Between the back of a chiller's cold plate evaporator and the cabinet's rear panel lies a gap of 12 mm, which must be closed to humid room air, or dew will run down the steel. Seen from the rear and measured from the centre of the evaporator's back cover, which is 119 × 289 mm, two round spacers of 14 mm cross the gap 80 mm above and below, and a drain boss of 20 mm crosses it 36 mm to the left and 121.5 mm below; an insulating band round the evaporator ends level with the cover, 133.4 × 303.4 mm outside with corners of 29.2 mm radius, and needs a face to be glued to. The floor pan's edge lies 14 mm under the cover's lower end, the part is laid against the panel before the evaporator is hung, the metal can be close to 0 °C in a room of up to 35 °C, and 1,500 a year are needed.

Dew needs moist air on cold metal, so this piece fills the gap completely instead of lining one side of it. It is a plain sheet of closed-cell foam, 12 thick like the gap, and a steel-rule die cuts outline and holes in one stroke.

The outline is that of the band, 133.4 × 303.4 with corners of 29.2. The band's whole edge therefore finds foam to be glued to. The sheet reaches 7.2 below the cover, which leaves 6.8 to the pan's edge.

The three holes have the diameters of what passes through them: 14 for the two spacers and 20 for the drain boss. Foam then touches metal all round, and no ring of air is left. They can be closed holes, without slits, because the sheet is in place first and the spacers and boss enter it end on.

CAD program (OpenSCAD, mm):

```openscad
// Jacket back. The origin lies on the rear panel, behind the centre of the evaporator's cover.
// Seen from the rear, x points right and y down; z runs forward to the cover.

$fn = 96;
eps = 0.01;

LENGTH = 724;
PANEL_T = 1.5;
REAR_IN = LENGTH - PANEL_T;
EVAP_X = 708;
EVAP_W = 119;
EVAP_H = 289;
EVAP_R = 22;
EVAP_COVER = 2.5;
PORT_U = 36;
PORT_V = 121.5;
EVAP_PORTS = [for (a = [-1, 1], b = [-1, 1]) [a * PORT_U, b * PORT_V]];
EVAP_SPACERS = [[0, -80], [0, 80]];
EVAP_GAP = REAR_IN - EVAP_X - EVAP_COVER;
JACKET_T = 6;
JACKET_PLAY = 1.2;
LOW_DRAIN_D = 20;

// Round bosses or cutters at the spots.
module rounds(spots, d, depth) {
    for (spot = spots)
        translate(spot)
            cylinder(d = d, h = depth);
}

// A pad with round corners.
module pad(size, r, depth) {
    linear_extrude(depth)
        offset(r = r)
            square([size[0] - 2 * r, size[1] - 2 * r], center = true);
}

SPACER_D = 14;

module jacket(grow, depth) {
    pad([for (size = [EVAP_W, EVAP_H]) size + 2 * (JACKET_PLAY + grow)],
        EVAP_R + JACKET_PLAY + grow, depth);
}

module back() {
    difference() {
        jacket(JACKET_T, EVAP_GAP);
        translate([0, 0, -eps]) {
            rounds(EVAP_SPACERS, SPACER_D, EVAP_GAP + 2 * eps);
            rounds([EVAP_PORTS[1]], LOW_DRAIN_D, EVAP_GAP + 2 * eps);
        }
    }
}

back();
```
